Joins a servo motor to an electric cylinder and closes the front of its belt housing. Datum: the screw's axis, at the plate's front face; y up, z to the rear.

- Bearing block, in front: pilot 49.96 x 2.5, four M6 threads on a 62 x 26 grid, 5 mm dowel at y = 31.
- Motor, in front at y = 97.5: pilot 70 x 3, flange 9 thick, M5 x 20 screws on a 90 circle at 45 degrees. It must move 4 down and 1.5 up.
- Its pulley, 48 across, passes through.
- A nut plate, 72 x 74 x 5, takes the motor screws from behind and moves along.
- Cover, behind: 100 wide, from y = -47 to 141; M6 screws at x = ±41, y = -37, 47 and 131; 5 mm dowels at x = ±41, y = 0.
- Pulley set screws at z = 12 need a key from between the pulleys.
- Pull: 3,790 N. 500 a year.

The motor has to slide, and everything behind it must stay inside the cover. I mill the plate from 12 mm thick 6061-T6 in two set-ups and black anodise it.

- Slots give the motor 5.5 mm of travel: 5.5 wide for the screws, 70.1 for the pilot, and 52 for the pulley to pass.
- The rear pocket is 6 deep, 72.4 wide and 79.9 long. The nut plate slides in it but can't turn. With the 9 mm flange, 6 mm of wall and 5 mm of nut plate, the M5 x 20 screws use their full length.
- Four counterbores, 6.5 deep, sink the M6 heads. At 3,790 N each screw takes 948 N.
- A groove 14 wide and 2.5 deep between the axes lets a key reach the set screws.
- The cover dowels are pressed in here. The block's dowel slides in a 5.03 hole, so the plate lifts off.

The model, in build123d:

```python
"""Motor plate."""

import math
from build123d import *

AXIS_HEIGHT = 47  # screw and rod, above the housing's foot
CENTRES = 97.5  # screw to motor
LEAD_IN = 0.5  # chamfer on bores, pilots and shaft ends
CLEAR = {4: 4.5, 5: 5.5, 6: 6.6, 8: 9}
COUNTERBORE = {6: 11, 8: 14}
DOWEL_D = 5
DOWEL_SEAT = 6.5
DOWEL_TIGHT, DOWEL_FREE = 4.98, 5.03  # reamers for the pressed and the sliding end
PILOT_D = 50
HOUSING_W, HOUSING_H, HOUSING_EDGE = 100, 188, 0.5
PLATE_T = 12
HOLE_SPAN, COVER_SCREW_PITCH = 82, 84
COVER_SCREW = 6
PLATE_SCREW = 6
PLATE_SCREW_SINK = 6.5
PLATE_SCREW_GRID, CLOCK_AT = (62, 26), 31
SLACKEN, TIGHTEN = 4, 1.5  # the motor's travel in its slots
PASS_D, PILOT_PLAY, PILOT_SEAT = 52, 0.1, 3.5
REACH_W, REACH_DEPTH = 14, 2.5  # lets a key reach both pulleys' set screws with only the cover off
NUT_PLATE_W = 72
NUT_PLATE_H = 74
NUT_PLATE_R = 4
NUT_POCKET_PLAY, NUT_POCKET_DEPTH = 0.4, 6
MOTOR_PILOT_D = 70
MOTOR_PCD = 90
MOTOR_SCREW = 5
HOUSING_MIDDLE = HOUSING_H / 2 - AXIS_HEIGHT
SLOT_TRAVEL, SLOT_MIDDLE = SLACKEN + TIGHTEN, CENTRES + (TIGHTEN - SLACKEN) / 2
NUT_POCKET_W, NUT_POCKET_L, NUT_POCKET_R = NUT_PLATE_W + NUT_POCKET_PLAY, NUT_PLATE_H + SLOT_TRAVEL + NUT_POCKET_PLAY, NUT_PLATE_R + NUT_POCKET_PLAY / 2


def grid(width, height, middle=0):
    return [(i * width / 2, middle + j * height / 2) for i, j in ((1, 1), (-1, 1), (-1, -1), (1, -1))]


def circle(pcd, angles):
    return [(pcd / 2 * math.cos(math.radians(a)), pcd / 2 * math.sin(math.radians(a))) for a in angles]


def evenly(count, first=0):
    return [first + 360 * k / count for k in range(count)]


PLATE_HOLES = grid(*PLATE_SCREW_GRID)
COVER_HOLES = [(side * HOLE_SPAN / 2, HOUSING_MIDDLE + side * k * COVER_SCREW_PITCH) for side in (1, -1) for k in (-1, 0, 1)]
COVER_DOWELS = [(-HOLE_SPAN / 2, 0), (HOLE_SPAN / 2, 0)]
CLOCK_DOWEL = (0, CLOCK_AT)
MOTOR_HOLES = circle(MOTOR_PCD, evenly(4, 45))
MOTOR_SLOTS = [(x, y + SLOT_MIDDLE) for x, y in MOTOR_HOLES]
DOWN = (Align.CENTER, Align.CENTER, Align.MAX)


def half_section(points):
    """The sketch of a turned shape, through points (diameter, z)."""
    with BuildSketch(Plane.XZ) as section:
        Polygon(*[(d / 2, z) for d, z in points], align=None)
    return section.sketch


def to_axis(points):
    """The sketch between a profile and the axis."""
    return half_section([(0, points[0][1]), *points, (0, points[-1][1])])


def drilled(d, depth):
    """Blind holes down from the current locations, with the drill's point."""
    Cylinder(d / 2, depth, align=DOWN, mode=Mode.SUBTRACT)
    with Locations((0, 0, -depth)):
        Cone(0, d / 2, 0.3 * d, align=DOWN, mode=Mode.SUBTRACT)


def dowel_seat(d):
    drilled(DOWEL_D - 0.2, DOWEL_SEAT + 1)
    Cylinder(d / 2, DOWEL_SEAT, align=DOWN, mode=Mode.SUBTRACT)


def on_top(places, z):
    return Locations(*[(x, y, z) for x, y in places])


def plain(d, z0, z1, edge=LEAD_IN):
    """The profile of a plain diameter, chamfered at both ends; a negative edge gives a bore."""
    return [(d - 2 * edge, z0), (d, z0 + abs(edge)), (d, z1 - abs(edge)), (d - 2 * edge, z1)]


def housing_outline():
    with BuildSketch() as outline:
        with Locations((0, HOUSING_MIDDLE)):
            Rectangle(HOUSING_W, HOUSING_H)
        chamfer(outline.vertices(), HOUSING_EDGE)
    return outline.sketch


with BuildPart() as plate:
    extrude(housing_outline(), PLATE_T)
    chamfer(plate.faces().sort_by(Axis.Z)[0].edges(), HOUSING_EDGE)
    revolve(to_axis(plain(PILOT_D, 0, PLATE_T, -LEAD_IN)), Axis.Z, mode=Mode.SUBTRACT)
    with BuildSketch():  # the motor's pilot slides here to tension the belt
        with Locations((0, SLOT_MIDDLE)):
            SlotCenterToCenter(SLOT_TRAVEL, MOTOR_PILOT_D + PILOT_PLAY, rotation=90)
    extrude(amount=PILOT_SEAT, mode=Mode.SUBTRACT)
    chamfer(max(plate.faces().sort_by(Axis.Z)[0].inner_wires(), key=lambda wire: wire.length).edges(), LEAD_IN)
    with BuildSketch():
        with Locations((0, SLOT_MIDDLE)):
            SlotCenterToCenter(SLOT_TRAVEL, PASS_D, rotation=90)
        with Locations(*MOTOR_SLOTS):
            SlotCenterToCenter(SLOT_TRAVEL, CLEAR[MOTOR_SCREW], rotation=90)
    extrude(amount=PLATE_T, mode=Mode.SUBTRACT)
    with BuildSketch(Plane.XY.offset(PLATE_T)):
        with Locations((0, SLOT_MIDDLE)):
            RectangleRounded(NUT_POCKET_W, NUT_POCKET_L, NUT_POCKET_R)
    extrude(amount=-NUT_POCKET_DEPTH, mode=Mode.SUBTRACT)
    with Locations((0, CENTRES / 2, PLATE_T)):
        Box(REACH_W, CENTRES, REACH_DEPTH, align=DOWN, mode=Mode.SUBTRACT)
    with on_top(PLATE_HOLES, PLATE_T):
        CounterBoreHole(CLEAR[PLATE_SCREW] / 2, COUNTERBORE[PLATE_SCREW] / 2, PLATE_SCREW_SINK)
    with on_top(COVER_HOLES, PLATE_T):
        Hole(COVER_SCREW / 2)
    with on_top([CLOCK_DOWEL], PLATE_T):
        Hole(DOWEL_FREE / 2)
    with on_top(COVER_DOWELS, PLATE_T):
        dowel_seat(DOWEL_TIGHT)

result = plate.part
```
